Two hinges carry each 5 kg cabinet door. I need the half that screws to the door's edge.

Datum: the pin's axis, which is upright and stands 8 mm off the door's edge face. The face runs from 4 mm in front of the axis to 25 mm behind it. M5 screws enter it 12.5 mm behind the axis, at mid-height of the hinge and 30 mm above and below.

The pin is 5.9 mm in diameter. It is held in two lugs, 89.2 mm apart inside, and a 1.6 mm washer lies on the lower lug. Between the lugs, this part has room to 31 mm behind the axis and to 12.5 mm outward from it; to the front and toward the door they are open. From 7 mm behind the axis on, each lug stands up to 0.8 mm further in.

The door's weight pulls the upper hinge outward with 27 N and pushes the lower one in. It turns through 180°, many times a day, in grease and steam. It is in plain view. 10,000 a year.

A visible part with a barrel, a flat plate and three screw holes, at 10,000 a year, suits a zinc die casting with a chrome finish.

The barrel is 86 mm long. With the 1.6 mm washer below, it leaves 1.6 mm free at the top, so the door settles on the washer and does not jam. Where the lugs stand up to 0.8 mm further in, behind the axis, at least 0.8 mm is still free at each end, so play on the pin does no harm there. Its foot is wider than its 6.5 mm radius, 6.9 mm to each side; the foot's front corner swings outward at 10.6 mm from the axis, inside the 12.5 mm.

A solid barrel would be thick beside the 3.5 mm plate and would cool unevenly, so it is cored out from the door's side to a wall of 2.5 mm. That leaves a bearing at each end, next to the lugs, where the pin bends least. Conical leads, 5.4 mm wide at the mouth and 3.5 mm deep, are cast in the ends to start the drill, which removes them, so the program leaves them out; the bore is 6.1 mm, 0.2 mm over the pin.

The plate reaches 22 mm behind the axis, inside the 25 mm available, and is 84 mm tall to take the three 5.5 mm holes. Its edges have draft.

The part in FreeCAD (millimetres):

```python
"""Hinge leaf. The door's edge face is z = 0; the pin's axis is upright along y, at x = 0 and z = 8; x runs backward."""

import math

import FreeCAD as App
import Part
from FreeCAD import Vector

M5_CLEAR = 5.5
EDGE_Y = 22.5  # from the cabinet's front face to the screws; PIN_Y is the same to the pin
HINGE_SCREW_PITCH = 30
PIN_D, PIN_OUT, PIN_Y, KNUCKLE_R = 6, 8, 35, 6.5
LEAF_L = 86
LEAF_T = 3.5
LEAF_W = 22
DRAFT = 1


def prism(points, along):
    return Part.Face(Part.makePolygon(points + points[:1])).extrude(along)


def barrel(r):
    """A round top about the pin, on drafted flanks."""
    y = -LEAF_L / 2
    left, right = Vector(-r, y, PIN_OUT), Vector(r, y, PIN_OUT)
    flanks = Part.makePolygon(
        [left, Vector(-r - 0.4, y, 0), Vector(r + 0.4, y, 0), right]
    )
    top = Part.Arc(right, Vector(0, y, PIN_OUT + r), left).toShape()
    return Part.Face(Part.Wire(flanks.Edges + [top])).extrude(Vector(0, LEAF_L, 0))


def plate_parts():
    """The drafted plate, as two crossing prisms and its two round back corners."""
    corner_r = 2
    inset = LEAF_T * math.tan(math.radians(2 * DRAFT))
    side = LEAF_L / 2 - 1
    x, y = LEAF_W - corner_r, side - corner_r
    lengthwise = prism(
        [
            Vector(0, -y, 0),
            Vector(LEAF_W, -y, 0),
            Vector(LEAF_W - inset, -y, LEAF_T),
            Vector(0, -y, LEAF_T),
        ],
        Vector(0, 2 * y, 0),
    )
    crosswise = prism(
        [
            Vector(0, -side, 0),
            Vector(0, side, 0),
            Vector(0, side - inset, LEAF_T),
            Vector(0, -side + inset, LEAF_T),
        ],
        Vector(x, 0, 0),
    )
    corner = Part.makeCone(
        corner_r, corner_r - inset, LEAF_T, Vector(x, y, 0), Vector(0, 0, 1), 90
    )
    return [
        lengthwise,
        crosswise,
        corner,
        corner.mirror(Vector(0, 0, 0), Vector(0, 1, 0)),
    ]


def hinge_leaf_casting():
    leaf = barrel(KNUCKLE_R).multiFuse(plate_parts()).removeSplitter()
    root = Vector(KNUCKLE_R, 0, LEAF_T)
    inner_edge = min(leaf.Edges, key=lambda e: e.CenterOfMass.distanceToPoint(root))
    leaf = leaf.makeFillet(0.8, [inner_edge])

    # cored out from the door's side
    bottom = (LEAF_L - 10) / 2
    top = bottom - 2 * PIN_OUT * math.tan(math.radians(2 * DRAFT))
    core = prism(
        [
            Vector(-KNUCKLE_R, -bottom, 0),
            Vector(-KNUCKLE_R, bottom, 0),
            Vector(-KNUCKLE_R, top, 2 * PIN_OUT),
            Vector(-KNUCKLE_R, -top, 2 * PIN_OUT),
        ],
        Vector(2 * KNUCKLE_R, 0, 0),
    )
    hollow = barrel(KNUCKLE_R - 2.5).common(core)
    # the edges of both end faces, except those at the open side
    end_edges = [
        e
        for e in hollow.Edges
        if abs(e.CenterOfMass.y) > 1 and e.CenterOfMass.z > 0.01
    ]
    hollow = hollow.makeFillet(0.6, end_edges)
    return leaf.cut(hollow)


pin_hole = Part.makeCylinder(
    (PIN_D + 0.1) / 2, 2 * LEAF_L, Vector(0, -LEAF_L, PIN_OUT), Vector(0, 1, 0)
)

result = hinge_leaf_casting().cut(pin_hole)
for y in (-HINGE_SCREW_PITCH, 0, HINGE_SCREW_PITCH):
    result = result.cut(
        Part.makeCylinder(M5_CLEAR / 2, LEAF_T, Vector(PIN_Y - EDGE_Y, y, 0))
    )

Part.show(result)
```
